A drilling rig's control console hangs on an arm that the operator swings by hand. The arm needs a fixed upright post to turn on. Heights start at the top of the steel beam that the post is welded to; angles run anticlockwise from the rig's right, seen from above.

- The arm's hub has a 60 mm bore and is 90 mm long. Below it is a 10 mm disc, 190 mm across, whose underside runs at 350 mm.
- A stop screw M12 stands up from the post into the disc's slot, 76 mm from the axis at 158 degrees.
- A 16 mm locking pin, reaching 40 mm down from the disc's top, enters the post at the same radius at -72 degrees.
- A cap with an M20 bolt holds the hub, with 0.5 mm of play.
- Arm and console weigh 100 kg, 1.1 m out. The operator may lean with 1 kN at 1.9 m.
- Rain and mud. 25 a year.

Weight and operator together bend the post with 0.98 x 1.1 + 1 x 1.9 = 3 kNm. The 59.8 mm pivot that the hub allows then sees at most 143 MPa, so S355 is enough, and it welds to the beam. The stem below is 78 mm thick and sees 64 MPa.

Between them a flange, 186 mm across and 25 thick, carries the stop disc at 350 mm. It has the tapped M12 hole and a 16.5 mm hole for the locking pin, which passes right through and shows 5 mm below.

I turn the post from one bar. Pivot and shoulder come true to each other, with no weld at the most loaded step. At 25 a year I accept the chips.

The pivot rises 100.5 mm above the flange for a disc and hub of 100, so the cap clamps on the post and leaves the arm free. Its end is tapped M20.

The part in build123d (millimetres):

```python
"""Console column."""

import math
from build123d import *

def polar(r, angle):
    return r * math.cos(math.radians(angle)), r * math.sin(math.radians(angle))


def box_section(w, h, wall):
    return {"type": "box", "w": w, "h": h, "wall": wall, "r": 2 * wall}  # EN 10219


def along(spot, way, x=None):
    """A place whose z looks toward way."""
    way = Vector(way)
    return Plane(spot, x_dir=x or (AFT if abs(way.X) > 0.9 else RIGHT - way * way.X), z_dir=way).location


UP = Vector(0, 0, 1)
RIGHT = Vector(1, 0, 0)
AFT = Vector(0, 1, 0)
BLIND = {3: 8, 4: 12, 5: 14, 6: 16, 8: 22, 10: 26, 12: 32, 16: 42, 20: 46}  # depth of blind tapped holes
PIN_PLAY = 0.2
END_PLAY = 0.5
FRAME_T = 15
FRAME_HIGH = 405
FRAME_TOP = FRAME_HIGH + FRAME_T
CROSS_BEAM = box_section(200, 150, 12)
BEAM_Z = FRAME_TOP + CROSS_BEAM["h"] / 2
CONSOLE_ANGLE = -22
COLUMN_FOOT = BEAM_Z + 60
COLUMN, CONSOLE_PIVOT, COLUMN_TOP = [(78, 0), (186, 25)], 60, 905
HUB, STOP_DISC, STOP_SCREW, STOP_R = (110, CONSOLE_PIVOT, 90), (190, 10), (12, 16), 76
LOCK_HOLE = 16.5
LOCK_ANGLE = -50


def turned(profile):
    """The half section, in XZ, through (diameter, z) or (diameter, z, chamfer)."""
    spots, corners = [Vector(p[0] / 2, 0, p[1]) for p in profile], []
    for k, point in enumerate(profile):
        beside = (spots[k - 1], spots[(k + 1) % len(spots)])
        corners += [spots[k] + (b - spots[k]).normalized() * point[2] for b in beside] if len(point) > 2 else [spots[k]]
    return Face(Wire.make_polygon(corners))


def sink(d, depth, way, *spots):
    """Holes from a face that looks toward way."""
    with Locations(*[along(spot, way) for spot in spots]):
        Cylinder(d / 2, depth, align=(Align.CENTER, Align.CENTER, Align.MAX), mode=Mode.SUBTRACT)


(stem, _), (flange, thick), top = *COLUMN, COLUMN_TOP - COLUMN_FOOT
end = top + STOP_DISC[1] + HUB[2] + END_PLAY
with BuildPart() as column:
    revolve(turned([(0, 0), (stem, 0, 1), (stem, top - thick), (flange, top - thick, 2), (flange, top, 1), (CONSOLE_PIVOT - PIN_PLAY, top), (CONSOLE_PIVOT - PIN_PLAY, end, 1), (0, end)]), Axis.Z)
    sink(20, BLIND[20], UP, (0, 0, end))
    sink(STOP_SCREW[0], thick, UP, (*polar(STOP_R, CONSOLE_ANGLE + 180), top))
    sink(LOCK_HOLE, thick, UP, (*polar(STOP_R, CONSOLE_ANGLE + LOCK_ANGLE), top))

result = column.part
```
